Design the shaft of a servo motor that gives 18 Nm at peak, with a 900 N belt pull 25 mm before the flange face; positions count rearward from that face. Its drive end is 24 k6 x 50, ending at 0, with an 8 x 7 x 40 key in its middle and an M8 centre thread. Behind follow a 30 mm bearing from 14 to 30, a rotor core with end rings, bored 33.95 for a press fit, from 45.5 to 101.5 and clocked by a tab 4.9 wide and 1.5 high, a 20 mm bearing from 132 to 146, and a brake hub bored 18 up to 168.5, with a 6 x 6 x 14 key at 157 and an M17 x 1 nut. At 196 an encoder's 1:10 taper, 9.25 at its mouth, is drawn in by an M5 screw. We need 20,000 a year.

Every neighbour slides on from one end or the other, so diameters fall both ways from a 37 mm collar between front bearing and core. C45 bar is turned, the keyways are milled, and the journals are ground.

The collar stops the front bearing at 30 and the core at 45.5. A 26 mm neck ends at 132 as the rear bearing's shoulder, against which the nut clamps ring and hub together. Before the front bearing the shaft is 29.8, so the ring slides freely until it reaches its seat.

Stress is low. At the end of the front keyway 20 mm of depth remains, and 900 N x 20 mm gives about 23 MPa.

The nut's thread runs out in a groove of 15.4. The core's keyway is 5 wide and 1.8 deep, and open to the rear so that the tab can enter. Round the encoder's taper the 15 mm tail keeps 2.9 of wall, and 2.4 at its end chamfer.

The model, in build123d:

```python
"""Shaft."""

import functools
import math
from build123d import *

LEAD_IN = 0.5
PITCH = {3: 0.5, 4: 0.7, 5: 0.8, 6: 1, 8: 1.25, 17: 1}
DRILL_POINT = 140
FRONT_BEARING = (30, 62, 16)
FRONT_BEARING_X = 14
REAR_BEARING, REAR_BEARING_X = (20, 47, 14), 132  # 6204
NUT_THREAD = 17
REAR_BEARING_END = REAR_BEARING_X + REAR_BEARING[2]
TAPER_D, TAPER_L, TAPER = 9.25, 11, 0.1  # 1:10 encoder seat
SHEET = 0.5
SHEETS = 100
STACK_L, STACK_X = SHEET * SHEETS, 48.5
CORE_KEYWAY = (5, 1.8)
RING_T = 3
SHAFT_END_D, SHAFT_END_L, SHAFT_CHAMFER = 24, 50, 1
CENTRE_MOUTH, CENTRE_THREAD = 12, 19
KEY, KEY_X = (8, 7, 40, 4), -25
HUB_KEY, HUB_KEY_X = (6, 6, 14, 3.5), 157
K6 = 0.01  # bearing seats and shaft end, over nominal
COLLAR_D, CORE_SEAT_D, NECK_D, HUB_SEAT_D, TAIL_D, TAIL_X, SHAFT_TAIL_X = 37, 34, 26, 17.98, 15, 179, 196
UNDERCUT_D, UNDERCUT_X, UNDERCUT_W = 15.4, 166, 2  # where the nut's thread runs out
CORE_SEAT, HUB_SEAT_X = (STACK_X - RING_T, STACK_X + STACK_L + RING_T), REAR_BEARING_END - 0.3
ENCODER_THREAD = 22.5
UP = (Align.CENTER, Align.CENTER, Align.MIN)
DOWN = (Align.CENTER, Align.CENTER, Align.MAX)


def tan(degrees):
    return math.tan(math.radians(degrees))


def outline(corners, plane=Plane.XY):
    """A face through corners (x, y) or (x, y, radius)."""
    points = [c[:2] for c in corners]
    if sum(a[0] * b[1] - a[1] * b[0] for a, b in zip(points, points[1:] + points[:1])) < 0:
        points.reverse()
    with BuildSketch(plane) as sketch:
        Polygon(*points, align=None)
        for corner in corners:
            if len(corner) > 2 and corner[2]:
                fillet(sketch.vertices().sort_by_distance((*corner[:2], 0))[0], corner[2])
    return sketch.sketch


def section(corners):
    """Half a round part's section, from corners (diameter, z) or (diameter, z, radius)."""
    return outline([(c[0] / 2, *c[1:]) for c in corners], Plane.XZ)


def drill_depth(size, thread):
    """Full-diameter depth of the tap drill under a thread of that depth."""
    return thread + 2 * PITCH[size]


def point_length(diameter):
    return diameter / 2 / tan(DRILL_POINT / 2)


@functools.cache
def drilled(diameter, depth):
    """A blind hole that goes down from z = 0."""
    with BuildPart() as hole:
        revolve(section([(0, 1), (diameter, 1), (diameter, -depth), (0, -depth - point_length(diameter))]), Axis.Z)
    return hole.part


@functools.cache
def tapped(size, thread):
    """A blind tapped hole that goes down from z = 0."""
    with BuildPart() as hole:
        add(drilled(round(size - PITCH[size], 1), drill_depth(size, thread)))
        Cylinder(size / 2, thread, align=DOWN)
        Cylinder(size / 2, 1, align=UP)
    return hole.part


def facing(z, spots, way):
    """Places on the face at z, whose outside looks along Z (way 1) or against it (way -1)."""
    return [Location((x, y, z), (0 if way > 0 else 180, 0, 0)) for x, y in spots]


def shaft_front_path(extra=0.0):
    """From the shaft end to the collar; extra is grinding stock on the diameter."""
    end, seat, shoulder = SHAFT_END_D + K6 + extra, FRONT_BEARING[0] + K6 + extra, FRONT_BEARING_X + FRONT_BEARING[2]
    slip = FRONT_BEARING[0] - 0.2
    return [(SHAFT_END_D + K6 - 2 * SHAFT_CHAMFER, -SHAFT_END_L), (end, SHAFT_CHAMFER + extra / 2 - SHAFT_END_L), (end, 0), (slip - 2 * SHAFT_CHAMFER, 0), (slip, SHAFT_CHAMFER),
            (slip, FRONT_BEARING_X - 1), (seat, FRONT_BEARING_X), (seat, shoulder), (COLLAR_D - 2 * LEAD_IN, shoulder), (COLLAR_D, shoulder + LEAD_IN), (COLLAR_D, CORE_SEAT[0])]


def shaft_rear_path(extra=0.0):
    """From the encoder end to the collar."""
    hub, seat = HUB_SEAT_D + extra, REAR_BEARING[0] + K6 + extra
    steps = [(TAIL_D, SHAFT_TAIL_X, TAIL_X), (NUT_THREAD, TAIL_X, UNDERCUT_X), (hub, UNDERCUT_X, HUB_SEAT_X), (seat, HUB_SEAT_X, REAR_BEARING_X),
             (NECK_D, REAR_BEARING_X, CORE_SEAT[1] + 1), (CORE_SEAT_D, CORE_SEAT[1] + 1, CORE_SEAT[0])]
    path = [corner for d, start, end in steps for corner in ((d - 2 * LEAD_IN, start), (d, start - LEAD_IN), (d, end))]
    path.remove((hub - 2 * LEAD_IN, UNDERCUT_X))  # this chamfer starts on the thread's diameter
    return path + [(COLLAR_D, CORE_SEAT[0])]


TAPER_PATH = [(TAPER_D, SHAFT_TAIL_X), (TAPER_D - TAPER * TAPER_L, SHAFT_TAIL_X - TAPER_L)]
KEYWAYS = [(key[0], key[2], x, diameter / 2 - key[3]) for key, x, diameter in ((KEY, KEY_X, SHAFT_END_D), (HUB_KEY, HUB_KEY_X, round(HUB_SEAT_D)))]
KEYWAYS.append((CORE_KEYWAY[0], STACK_L + 10, STACK_X + STACK_L / 2 + 2.3, CORE_SEAT_D / 2 - CORE_KEYWAY[1]))

with BuildPart() as part:
    revolve(section([(0, -SHAFT_END_L), *shaft_front_path(), *shaft_rear_path()[-2::-1], (0, SHAFT_TAIL_X)]), Axis.Z)
    revolve(section([(UNDERCUT_D, UNDERCUT_X), (NECK_D, UNDERCUT_X), (NECK_D, UNDERCUT_X + UNDERCUT_W), (UNDERCUT_D, UNDERCUT_X + UNDERCUT_W)]), Axis.Z, mode=Mode.SUBTRACT)
    with Locations(*facing(-SHAFT_END_L, [(0, 0)], -1)):
        add(tapped(8, CENTRE_THREAD), mode=Mode.SUBTRACT)
        Cone(0, CENTRE_MOUTH / 2, CENTRE_MOUTH / 2 / tan(30), align=DOWN, mode=Mode.SUBTRACT)
    revolve(section([(0, SHAFT_TAIL_X), *TAPER_PATH, (0, TAPER_PATH[1][1])]), Axis.Z, mode=Mode.SUBTRACT)
    with Locations((0, 0, SHAFT_TAIL_X)):
        add(drilled(8, TAPER_L + 0.5), mode=Mode.SUBTRACT)
        add(tapped(5, ENCODER_THREAD), mode=Mode.SUBTRACT)
    for width, length, x, floor in KEYWAYS:
        with BuildSketch(Plane((0, floor, x), x_dir=(0, 0, 1), z_dir=(0, 1, 0))):
            SlotOverall(length, width)
        extrude(amount=COLLAR_D / 2, mode=Mode.SUBTRACT)

result = part.part
```
